On top of a crop-straddling carrier, two lengthwise rails bear the attachments, and this is one of them. It spans between two cross rails of 40 mm square tube whose facing sides are 1,060 mm apart, with its top level with theirs. A 10 mm bolting plate is welded to each of its ends, and the complete rail must drop in from above between the painted cross rails. The pair shares 150 kg, but a badly placed attachment can put all of it on the middle of one. Attachments are clamped round the rail. It stands in rain and spray, and 100 are made a year.

Take the bad case: 1,470 N in the middle of 1,060 mm makes 390 N m. A 40 mm square tube with a 2 mm wall has a section modulus of 3,470 mm³, so it sees 112 MPa, under half of S235's yield. Shared as intended, it is 56.

The 40 mm height puts the rail flush with the cross rails above and below, so a clamp meets the same section everywhere and no height is lost over the crop.

The length is 1,039.2 mm: the gap, less two plates of 10 and 0.8 for play. Without that play the painted rail would jam on its way in; the end bolts close it up. The tube is sawn square and has no holes, so clamps can sit anywhere along it and water can't get in from above. It is powder coated after welding.

CAD program (CadQuery, mm):

```python
"""Inner rail."""

import cadquery as cq

BLOCK_T = 10
TUBE = 40
TUBE_WALL = 2
TUBE_R = 4
POST_Y = 550
SIDE_RAIL_L = 2 * POST_Y - TUBE
RAIL_PLAY = 0.8  # the coated rails drop in between the end rails
INNER_RAIL_L = SIDE_RAIL_L - 2 * BLOCK_T - RAIL_PLAY
length = INNER_RAIL_L
wall = TUBE_WALL

bore = (
    cq.Workplane("XY")
    .rect(TUBE - 2 * wall, TUBE - 2 * wall)
    .extrude(length)
    .edges("|Z")
    .fillet(TUBE_R - wall)
)

result = (
    cq.Workplane("XY")
    .rect(TUBE, TUBE)
    .extrude(length)
    .edges("|Z")
    .fillet(TUBE_R)
    .cut(bore)
)
```
